A driverless cart needs a soft contact edge on its corners that signals a touch. This piece covers one corner and works together with a tape switch.

- The corner is a quarter circle about a vertical line; all radii run from there. The body behind has 95 mm.
- A steel strip, 2 mm thick and 32 mm high, is fixed to the body at 95.2 mm, its middle 53 mm above the floor. It runs on straight past the corner, 35 mm along the cart's side and 4 mm along its end. The bumper is bonded to its front with an elastic adhesive.
- The tape switch, 14 mm high and 1.5 thick, lies along the strip's middle and closes when pressed against it. Its lead goes back through a 6.5 mm hole in the strip.
- A touch anywhere along the corner must close the switch, and water must stay out of it.
- Height above the floor: between 30 and 80 mm. Nothing may pass 105 mm radius.
- 600 a year, for the two corners that share this hand.

The switch closes only if something narrow presses on it, and only if whatever is met bears there first. So the outside is crowned by 2.5 mm to a radius of 102 mm, and a 4 mm rib runs behind the crown, 0.2 mm off the tape.

Above and below the rib the bumper is hollow over 24 mm, with a skin of about 2 mm that gives under a light push. Steel strip and tape lie in a pocket open to the back. The rubber's back edge ends at 95 mm, so it only touches the body, with no squeeze, and can't keep mop water off the switch. The bond does that, all round the hollow. It seals 4 mm of the strip's front above and below. At each end of the strip the pocket stops 0.2 mm past the steel, and the same adhesive fills that gap over the strip's 2 mm of thickness. With end walls only 2 mm thick the hollow would be open to the back there, by 1 mm at the side and by up to 8 mm at the end. It still runs 4.2 mm past the corner along the cart's end, and the rib needs only 0.2 mm to reach the tape. The lead's hole is filled with elastic sealant from behind before the bumper goes on the cart.

EPDM stands wet floors and is compression moulded; the open back lets the mould's core out. The bumper is 38 mm high. It runs 38 mm along the side and 15 along the end, where it is cut aslant. With so thin a section it signals a touch but gives no stopping distance.

The model, in CadQuery:

```python
"""Bumper A. Rear left and front right. The skin gives, and its rib presses the tape switch against the core."""

import cadquery as cq

CORNER_X, CORNER_Y = 204, 298
BUMPER_R = 102
SKIRT_R = 95
BUMPER_Z0, BUMPER_Z1, BUMPER_END_X, BUMPER_SLANT, BUMPER_END_Y, BUMPER_EDGE, BUMPER_CROWN = 34, 72, 189, 9, 260, 2, 2.5
BUMPER_Z = (BUMPER_Z0 + BUMPER_Z1) / 2
BUMPER_SKIN, BUMPER_HOLLOW, BUMPER_RIB, RIB_GAP = 2, 24, 4, 0.2  # a hollow under the crown, with a rib over the switch
CORE_H = 32
CORE_T = 2
CORE_RUNS = 35, 4  # the core runs on past the corner, along side and end
CORE_PLAY = 0.2  # round the core's edges; adhesive fills it at both ends and keeps water out
SWITCH_T = 1.5
CORE_R = SKIRT_R + 0.2


def round_corner(section, runs):
    """A section, drawn as (R, height over the bumper's middle), runs round a corner whose middle is on +y, and straight on along the side (+x) and the end."""
    middle = (0, 0, BUMPER_Z)
    corner = cq.Workplane("XZ", origin=middle).placeSketch(section).revolve(90, (0, 0, 0), (0, 1, 0))
    side = cq.Workplane("XZ", origin=middle).placeSketch(section).extrude(runs[0])
    end = cq.Workplane("YZ", origin=middle).placeSketch(section).extrude(-runs[1])
    return corner.union(side).union(end).rotate((0, 0, 0), (0, 0, 1), 45)


BUMPER_RUNS = CORNER_Y - BUMPER_END_Y, CORNER_X - BUMPER_END_X
BUMPER_CUT = (
    cq.Workplane("XZ")
    .polyline([
        (-BUMPER_R, BUMPER_Z0),
        (-BUMPER_RUNS[1], BUMPER_Z0),
        (-BUMPER_RUNS[1] + BUMPER_SLANT, BUMPER_Z1),
        (-BUMPER_R, BUMPER_Z1),
    ])
    .close()
    .extrude(-2 * BUMPER_R)
    .rotate((0, 0, 0), (0, 0, 1), 45)
)  # the slanted end


def bumper_body():
    """The bumper's outside: crowned, so that whatever it meets bears on its hollow middle first."""
    h, edge = (BUMPER_Z1 - BUMPER_Z0) / 2, BUMPER_R - BUMPER_CROWN
    section = (
        cq.Sketch()
        .segment((edge, h), (SKIRT_R, h))
        .segment((SKIRT_R, -h))
        .segment((edge, -h))
        .arc((edge, -h), (BUMPER_R, 0), (edge, h))
        .assemble()
        .vertices(">X")
        .fillet(BUMPER_EDGE)
        .reset()
    )
    return round_corner(section, BUMPER_RUNS).cut(BUMPER_CUT)


def bumper_pocket():
    """The core's bed and the hollow over it. Both stop at the core's ends, so that no gap is left open to the back."""
    bed, skin, h = CORE_R + CORE_T, BUMPER_R - BUMPER_SKIN, CORE_H / 2 + CORE_PLAY
    half = [(SKIRT_R - 1, h), (bed, h), (bed, BUMPER_HOLLOW / 2), (skin - 1, BUMPER_HOLLOW / 2), (skin, BUMPER_RIB / 2 + 1), (bed + SWITCH_T + RIB_GAP, BUMPER_RIB / 2)]
    points = [(r, -z) for r, z in half] + half[::-1]
    section = cq.Sketch().polygon(points + points[:1])
    return round_corner(section, [run + CORE_PLAY for run in CORE_RUNS])


result = bumper_body().cut(bumper_pocket())
```
